- Keeps slurry at 16 bar (24 in test) off the steel body of a ball valve. Datum: ball centre; x along the pipe, z up the stem.
- Steel pocket: 108 bore to x = 26, tapering to 82 at its floor, x = 50. Elastic bedding goes between.
- Ball: 95 across, flat top at z = 44.5; it turns about z.
- Seat: 77.5 across, from x = 34 to 41; it must be able to retreat 0.15 and centre itself.
- End sleeve: 69.7 tube, 60 bore, reaching in to x = 45, with a 69 × 2.5 O-ring on it.
- Lid at the other end: 97 mm nose to x = −30, step at x = −32.1, with a 100 × 4 O-ring between the step and this part.
- Stem: 31.6 collar up to z = 53, with a 2.5 mm O-ring in a 28 mm groove at z = 46.5 to 49.9, put in from above.
- −20 to 150 °C; 1,000 a year.

This is a cup round the ball, in alumina for wear: pressed isostatically, cut green, fired, and ground where it fits or seals.

Outside it is 107.5 mm, leaving 0.25 mm for the bed. Inside it is 98 mm, 1.5 mm clear of the ball. The wall is 4.75 mm; even unsupported it would see 1.6 × 49 / 4.75 = 17 MPa of hoop stress at 16 bar.

The stem's hole raises that locally. So the roof is flat at z = 45.5, which thickens the wall to 8.25 mm there and still clears the ball by 1 mm. The 32 mm hole squeezes the stem's O-ring by 20%, and a 30° mouth from z = 50 guides the ring in.

The seat's recess is 78 mm wide and ends at x = 41.15. A 73.7 mm rebate with a 20° mouth takes the sleeve's O-ring. The rim stops at x = −29, so the lid's 4 mm ring has 3.1 mm of room and the ceramics stay apart.

The model, in FreeCAD:

```python
"""Body liner. A cup round the ball. Its flat roof thickens the wall at the stem's hole, in which the stem's O-ring runs."""

import math

import FreeCAD as App
import Part
from FreeCAD import Vector

BORE = 60
BED = 0.5
SLEEVE_BED = 0.3
EDGE = 0.5
GROOVE_W = 3.4
GROOVE_DEPTH = 2
LEAD_ANGLE = 20
REBATE_LEAD = 1.2
LEAD_SLOPE = math.tan(math.radians(LEAD_ANGLE))
SLEEVE_D = 70
SLEEVE_X = 45
POCKET_D = 108
BODY_CONE_X = 26
FLOOR_D = 82
FLOOR_X = 50
REBATE_D = SLEEVE_D - SLEEVE_BED + 2 * GROOVE_DEPTH
REBATE_X = FLOOR_X - GROOVE_W
SOCKET_D, SOCKET_X = SLEEVE_D + 1, SLEEVE_X - EDGE  # a liner stands clear of its sleeve's end
CUP_D, CUP_R, CUP_X, RIM_X, ROOF_Z = 98, 8, 30, -29, 45.5  # the liners stand 1 apart at the rim
SEAT_D = 77.5
SEAT_BACK = 41
FLOAT = 0.15
RECESS_D, RECESS_X = SEAT_D + EDGE, SEAT_BACK + FLOAT
STEM_HOLE, STEM_HOLE_TOP, STEM_LEAD_ANGLE = 32, 50, 30  # the mouth clears the O-ring even where the cup's outside falls away


def outline(*corners):
    """A polygon; a corner given as (u, v, radius) is rounded."""
    points = [Vector(c[0], c[1], 0) for c in corners]
    rounded = []
    for i, (corner, point) in enumerate(zip(corners, points)):
        if len(corner) == 2:
            rounded.append([point])
            continue
        radius = corner[2]
        back = (points[i - 1] - point).normalize()
        ahead = (points[(i + 1) % len(points)] - point).normalize()
        half = back.getAngle(ahead) / 2
        reach = radius / math.tan(half)
        middle = point + (back + ahead).normalize() * (radius / math.sin(half) - radius)
        rounded.append([point + back * reach, middle, point + ahead * reach])
    edges = []
    for before, here in zip(rounded[-1:] + rounded[:-1], rounded):
        edges.append(Part.LineSegment(before[-1], here[0]).toShape())
        if len(here) == 3:
            edges.append(Part.Arc(*here).toShape())
    return Part.Face(Part.Wire(edges))


def rebate_mouth():
    """Corners of the lead-in by which a liner goes over its sleeve's O-ring."""
    return [(FLOOR_X - REBATE_LEAD, REBATE_D / 2, EDGE), (FLOOR_X, REBATE_D / 2 + REBATE_LEAD * LEAD_SLOPE, EDGE)]


def liner_floor(side, cone_x):
    """Corners of a liner from the seat's recess, through the sleeve's socket, to its outside; side is 1 in the body and -1 in the cap."""
    corners = [(CUP_X, RECESS_D / 2, EDGE), (RECESS_X, RECESS_D / 2, EDGE), (RECESS_X, BORE / 2), (SOCKET_X, BORE / 2),
               (SOCKET_X, SOCKET_D / 2, EDGE), (REBATE_X, SOCKET_D / 2), (REBATE_X, REBATE_D / 2, EDGE), *rebate_mouth(),
               (FLOOR_X, FLOOR_D / 2 - BED), (cone_x - BED, (POCKET_D - BED) / 2)]
    return [(side * x, *rest) for x, *rest in corners]


profile = outline(*liner_floor(1, BODY_CONE_X), (RIM_X, (POCKET_D - BED) / 2, 0.3), (RIM_X, CUP_D / 2), (CUP_X, CUP_D / 2, CUP_R))
liner = profile.revolve(Vector(0, 0, 0), Vector(1, 0, 0), 360)

roof = Part.makeCylinder(CUP_D / 2 + 1, CUP_X - RIM_X, Vector(RIM_X, 0, 0), Vector(1, 0, 0))
roof = roof.common(Part.makeBox(CUP_X - RIM_X, CUP_D, CUP_D, Vector(RIM_X, -CUP_D / 2, ROOF_Z)))
liner = liner.fuse(roof).removeSplitter()

liner = liner.cut(Part.makeCylinder(STEM_HOLE / 2, POCKET_D))
liner = liner.cut(Part.makeCone(STEM_HOLE / 2, STEM_HOLE / 2 + 5 * math.tan(math.radians(STEM_LEAD_ANGLE)), 5,
                                Vector(0, 0, STEM_HOLE_TOP)))

result = liner
Part.show(result)
```
